Behind the fascia of a benchtop freeze-dryer condenser, one plate carries the controls. Positions are (x from the centre, z above the tray), in mm.

- Tray: M4 clearance holes at x = 0 and ±208, 14 behind the plate's front.
- Cover: 463.6 wide inside, underside at z = 293.8. A 15 × 5 sponge strip between plate and cover is pressed to 2.9.
- The top edge takes a 100 N push. Stays brace it at (±211, 279).
- Drain valve (-130, 24) and pump connector (-55, 24) must not turn. Their spigots are 25 and 20 across and 1.8 long, with top flats 11.5 and 8.5 from the axis. Collar and nut clamp them from the front.
- A 9.5 pipe passes at (-205, 24).
- Meters and their recess fill x = -38 to 205, z = 102 to 209. Switch and lamp, 22 × 30, pass at (1, 242.5) and (166, 242.5).
- Fascia screws: (-92, 49), (190, 49), (±190, 279).
- Electrical box, M4: x = -43 and 205, z = 227 and 249.
- Earthed through its screws.
- 200 a year.

A quarter of this plate is openings, so its stiffness has to come from its edges. It is laser cut from 2 mm DC01 steel, with four lips bent back 22 mm. Zinc plating keeps the surface conductive for the earthing screws.

The top lip spans the 422 mm between the stays. Counted alone, it sees 100 × 422/4 ÷ (2 × 22²/6) = 65 MPa under the push. It also carries the sponge, and its height of 290.9 mm above the tray leaves the 2.9 mm gap.

Valve and connector sit in D holes, 0.3 mm clear round the spigot and 0.2 mm at the flat, which stop them turning. The sheet is thicker than the 1.8 mm spigots, so collar and nut clamp steel and not the spigot's end.

The meter opening is 249 × 122 mm, about 3 mm clear at each side. Switch and lamp get 32 × 40 mm, 5 mm clear all round.

The lower lip and the box's fixing points have 5.4 mm holes for M4 clinch nuts, because 2 mm of sheet holds under three turns of thread.

The part in OpenSCAD (millimetres):

```openscad
// Front panel, lying face up: x runs from the centre, y up from the bench and z out of the plate's front.
// The tray's top is at y = DECK, so heights above the tray are y - 27.
// PANEL_FRONT and the 11 in FRONT_SCREWS count back from the cover's front edge, 3 behind the plate's front.

$fn = 96;

TOP = 322;
// the cabinet's sheets, and the inside radius of every bend
THIN = 1.2;
THICK = 2;
BEND_R = 2;
FOOT_H = 25;
DECK = FOOT_H + THICK;
SEAL_T = 5;
SEAL_PRESS = 2.1;
PANEL_W = 462;
PANEL_TOP = TOP - THIN + SEAL_PRESS - SEAL_T;
PANEL_LIP = 22;
LIP_END = 48;  // of the front panel's sides
PANEL_FRONT = -3;
M4_CLEAR = 4.5;
CLINCH_M4 = 5.4;
SIDES = [-1, 1];
FRONT_SCREWS = [for (x = [-208, 0, 208]) [x, 11]];
STAY_X = 211;
STAY_TOP = 306;
WALL = 4;
DASH_X = 83.5;
RECESS_W = 241;
LEDGE = 232;
SWITCH_Z = 269.5;
SWITCH_SPAN = 165;
SWITCH_X = DASH_X - SWITCH_SPAN / 2;
LAMP_X = DASH_X + SWITCH_SPAN / 2;
PORT_Z = 51;
VALVE_X = -130;
PORT_PITCH = 75;
DRAIN_X = VALVE_X - PORT_PITCH;
PUMP_X = VALVE_X + PORT_PITCH;
FASCIA_SCREWS = [[-92, 76], [190, 76], [-190, 306], [190, 306]];
OUTLET = [9.5, 1.2, 20];
VALVE_KEY = [25, 11.5];
PUMP_KEY = [20, 8.5];
BOX_X = [-32, 194];
BOX_SCREWS = [for (x = [BOX_X[0] - 11, BOX_X[1] + 11], z = [254, 276]) [x, z]];
eps = 0.01;

// A rectangle hanging from y = 0, with its two top corners rounded.
module arch(w, h, r) {
    hull() {
        for (s = SIDES)
            translate([s * (w / 2 - r), -r]) circle(r);
        translate([-w / 2, -h]) square([w, h - r]);
    }
}

// Section of a sheet with both edges bent down.
module folded(w, lip, t) {
    difference() {
        arch(w, lip, BEND_R + t);
        translate([0, -t]) arch(w - 2 * t, lip - t + eps, BEND_R);
    }
}

// A sheet with its face on z = 0 and four lips turned down.
module pan(width, y0, y1, lip, t) {
    r = BEND_R + t;
    translate([0, y1 - r, 0])
        rotate([90, 0, 0])
            linear_extrude(y1 - y0 - 2 * r) folded(width, lip, t);
    translate([r - width / 2, (y0 + y1) / 2, 0])
        rotate([90, 0, 90])
            linear_extrude(width - 2 * r) folded(y1 - y0, lip, t);
}

module pierce(places, d, turn = [0, 0, 0], reach = 4) {
    for (p = places)
        translate(p) rotate(turn) cylinder(d = d, h = 2 * reach, center = true);
}

module rounded_rectangle(w, h, r) {
    offset(r) square([w - 2 * r, h - 2 * r], center = true);
}

module d_hole(d, flat) {
    difference() {
        circle(d / 2 + 0.3);
        translate([-d / 2, flat + 0.2]) square(d);
    }
}

module openings() {
    // for the gauge recess
    translate([DASH_X, LEDGE + WALL + 2 - 122 / 2])
        rounded_rectangle(RECESS_W + 2 * WALL, 122, 2);
    for (x = [SWITCH_X, LAMP_X])
        translate([x, SWITCH_Z]) rounded_rectangle(32, 40, 3);
    translate([VALVE_X, PORT_Z]) d_hole(VALVE_KEY[0], VALVE_KEY[1]);
    translate([PUMP_X, PORT_Z]) d_hole(PUMP_KEY[0], PUMP_KEY[1]);
}

difference() {
    pan(PANEL_W, DECK, PANEL_TOP, PANEL_LIP, THICK);
    translate([0, 0, -THICK - eps])
        linear_extrude(THICK + 2 * eps) openings();
    for (s = SIDES)
        translate([s * PANEL_W / 2, 0, -PANEL_LIP / 2])
            cube([2 * (BEND_R + THICK), 2 * LIP_END, PANEL_LIP + 2 * eps], center = true);
    pierce([[DRAIN_X, PORT_Z]], OUTLET[0] + 1);  // steadies the outlet pipe
    pierce(concat(FASCIA_SCREWS, [for (s = SIDES) [s * STAY_X, STAY_TOP]]), M4_CLEAR);
    pierce(BOX_SCREWS, CLINCH_M4);
    pierce([for (p = FRONT_SCREWS) [p[0], DECK, PANEL_FRONT - p[1]]], CLINCH_M4, [90, 0, 0]);
}
```
